One hand-worked screw holds each folding rotor arm straight in flight. Two per aircraft, 200 a year, out in the rain.

The datum is the outer face of the moving hinge half. Its flange is 13 mm thick: the outer 4 mm are tapped M6, the rest is 6.6 mm clear. Behind it lies the fixed half, tapped M6 and 13 mm deep. The screw must pull the halves together with about 2 kN, must not shake loose, and must stay in the moving half when it is undone.

It lies alongside the arm, 26 mm from the arm's axis. For the first 30 mm the arm's socket is 33 mm across, then the tube is 30 mm. Fingers must reach the screw. A 9 x 1.5 mm O-ring is available.

Staying captive decides the front end. Eight millimetres of M6 screw through the flange's short thread, and behind them comes a 4.6 mm neck, 13 mm long, that runs free in it. Undone, the thread hangs behind those 4 mm and does not drop out unless it is screwed back through them.

At 2.5 N m the pull is 2.5 / (0.2 x 0.006) = 2.1 kN, or 125 MPa in the neck. Stainless 303 bears that, does not rust, and turns well from bar.

A 9 mm seat meets the flange metal to metal. Round it, under the 12 mm stem, a 1.2 mm step squeezes the O-ring by a fifth; its drag resists vibration. The stem is long enough to bring the 15 mm head past the arm's socket, where fingers have a little more room. A 5 mm cross hole in the head takes a bar for the last of the torque.

The part in FreeCAD (millimetres):

```python
"""Lock screw."""

import FreeCAD as App
import Part
from FreeCAD import Vector

FOLD_FLANGE = 13
LOCK_THREAD = 8
LOCK_STEM = 32
LOCK_HEAD = 12
LOCK_HEAD_D = 15
LOCK_SEAT_D = 9
LOCK_STEM_D = 12
LOCK_GAP = 1.2
TOMMY_HOLE = 5


def turned(*profile):
    """Revolves the (radius, z) corners about z."""
    points = [Vector(r, 0, z) for r, z in profile]
    section = Part.Face(Part.makePolygon(points + points[:1]))
    return section.revolve(Vector(0, 0, 0), Vector(0, 0, 1), 360)


tip, top, head = -FOLD_FLANGE - LOCK_THREAD, LOCK_STEM + LOCK_HEAD, LOCK_HEAD_D / 2
seat, stem = LOCK_SEAT_D / 2, LOCK_STEM_D / 2
screw = turned((0, tip), (2.3, tip), (3, tip + 0.7), (3, -FOLD_FLANGE), (2.3, -FOLD_FLANGE), (2.3, 0), (seat, 0), (seat, LOCK_GAP), (stem, LOCK_GAP), (stem, LOCK_STEM),
               (head - 1, LOCK_STEM), (head, LOCK_STEM + 1), (head, top), (0, top))
# for a bar: 2.5 N m pull the halves together with 2.1 kN
screw = screw.cut(Part.makeCylinder(TOMMY_HOLE / 2, 2 * LOCK_HEAD_D, Vector(-LOCK_HEAD_D, 0, top - LOCK_HEAD / 2), Vector(1, 0, 0)))

result = screw
Part.show(result)
```
